- Holds three cable sockets over the rear bearing hub of a servo motor and keeps loose leads off the turning shaft.
- Datum: rear face of the hub, z = 0, z rearward, y up.
- Hub: M3 threads on a 39 mm circle at 210 and 330°. Three M3 screw heads, 3 mm high, stand on the same circle at 30, 150 and 270°.
- Shaft: 11.8 mm across, to z = 25.5. The encoder's mounting begins at z = 25.
- Sockets, on edge: 5.4 mm thick, 16 long; one 11.4 mm high, two 8.4 mm. Each has two collars 7.2 mm apart to locate it lengthwise.
- Leads loop round the hub from 90° over the left to 290°, at radius 25 and beyond; two thin ones run at radius 22, and behind z = 5 from 140° on.
- Sockets go in from the rear, by hand, without tools.
- About 110 °C; flame-retardant. 6,000 a year.

Clips, tube and plate are all wanted in one piece, so it is moulded, in flame-retardant PBT-GF30.

The 1.2 mm plate lies with its underside at z = 3.8, which clears the screw heads by 0.8 mm. It stops short of the lead loops on the left and reaches out to the right, where there is room for two sockets.

A tube of 14 mm bore surrounds the shaft with 1.1 mm of air and ends at z = 23.5, before the encoder.

Each socket snaps between a wall and a barbed arm, both 7 mm wide to fit between its collars. The two right-hand sockets share one wall. The barb overlaps the socket by 0.4 mm. On the shorter arm, about 1 mm thick and 8.4 mm long, that strains the root by roughly 0.9 %.

Windows through the plate under the barbs let the tool form them without slides.

The part in build123d (millimetres):

```python
"""Plug holder. A plate over the bearing hub: a tube keeps the leads off the shaft, and each socket clips between a wall and a barbed arm."""

from math import cos, radians, sin
from build123d import *

BRAKE_CIRCLE = 39
PLUGS = {"Phase": (3, 13.3, -1), "Brake": (2, 19.9, 1), "Sensor": (2, -13.3, -1)}  # ways, place across, side of its clip
WAY_PITCH = 3
PLUG_T = 3.6
PLUG_WALL = 0.9
BARB = 0.4
JACK_T = PLUG_T + 2 * PLUG_WALL
HOLDER_T, HOLDER_H, HOLDER_BORE, HOLDER_L, HOLDER_SEAT, CLIP_AT, CLIP_W = 1.2, 5, 14, 23.5, 1.5, 7, 7
HOLDER_PLATE = [(-19, -12), (19, -12), (25.5, 1), (25.5, 13), (6, 17.5), (-6, 17.5), (-19, 13)]
CLEARANCE = {2: 2.4, 2.5: 2.9, 3: 3.4, 4: 4.5, 5: 5.5}
ON_FLOOR = (Align.CENTER, Align.CENTER, Align.MIN)


def polar(r, angle):
    return r * cos(radians(angle)), r * sin(radians(angle))


HOLDER_SCREWS = [polar(BRAKE_CIRCLE / 2, a) for a in (210, 330)]


def profile(points, plane=Plane.XZ):
    """A closed outline; on XZ its points are (radius, z), ready to revolve. A third number rounds that corner."""
    with BuildSketch(plane) as sketch:
        with BuildLine():
            Polyline(*[p[:2] for p in points], close=True)
        make_face()
        for x, y, radius in (p for p in points if len(p) == 3):
            fillet(sketch.vertices().sort_by_distance((x, y))[0], radius)
    return sketch.sketch


def jack_height(ways):
    return ways * WAY_PITCH + 0.6 + 2 * PLUG_WALL


def clip_window(name):
    """The room under a clip's barb, down through the holder's plate."""
    ways, x, side = PLUGS[name]
    with BuildPart() as window:
        with BuildSketch(Plane.XY.offset(HOLDER_H - HOLDER_T)):
            with Locations((x + side * (JACK_T / 2 - 1.1), CLIP_AT)):
                Rectangle(2.5, CLIP_W + 1.2)
        extrude(amount=HOLDER_T + jack_height(ways) + 0.05, taper=0.5)
    return window.part


under, r = HOLDER_H - HOLDER_T, HOLDER_BORE / 2
with BuildPart() as holder:
    with BuildSketch(Plane.XY.offset(under)) as plate:
        Polygon(*HOLDER_PLATE, align=None)
        fillet(plate.vertices(), 2)
        with Locations(*HOLDER_SCREWS):
            Circle(4.4)
    extrude(amount=HOLDER_T)
    with BuildSketch(Plane.XY.offset(under)):
        with Locations(*HOLDER_SCREWS):
            Circle(4.4)
        with Locations((0, 15.5)):
            SlotOverall(8, HOLDER_T)
    extrude(amount=under, dir=(0, 0, -1), taper=1)
    revolve(profile([(0, 0.5), (r + HOLDER_T + 0.15, 0.5), (r + HOLDER_T + 0.25, under), (r + HOLDER_T, HOLDER_L), (0, HOLDER_L)]), Axis.Z)
    revolve(profile([(0, 0.5), (r + 0.25, 0.5), (r, HOLDER_L), (0, HOLDER_L)]), Axis.Z, mode=Mode.SUBTRACT)
    with Locations(*[(x, y, HOLDER_SEAT) for x, y in HOLDER_SCREWS]):
        Cone(3.1, 3.2, HOLDER_H - HOLDER_SEAT, align=ON_FLOOR, mode=Mode.SUBTRACT)
        Hole(CLEARANCE[3] / 2)
    with BuildSketch(Plane.XY.offset(HOLDER_H)):
        with Locations(*{(round(x - side * (JACK_T + HOLDER_T) / 2, 1), CLIP_AT) for _, x, side in PLUGS.values()}):
            Rectangle(HOLDER_T - 0.05, CLIP_W)
    extrude(amount=jack_height(2), taper=0.5)
    for name, (ways, x, side) in PLUGS.items():
        inner, top = x + side * (JACK_T / 2 - BARB - 0.1), HOLDER_H + jack_height(ways) + 2
        with BuildSketch(Plane.XY.offset(HOLDER_H)):
            with Locations((inner + side * 0.85, CLIP_AT)):
                Rectangle(1.7, CLIP_W)
        extrude(amount=top - HOLDER_H, taper=0.5)
        extrude(profile([(inner, top - 1.7), (inner + side * 0.8, top), (inner, top)], Plane.XZ.offset(-CLIP_AT)), CLIP_W / 2, both=True, mode=Mode.SUBTRACT)
        add(clip_window(name), mode=Mode.SUBTRACT)

result = holder.part
```
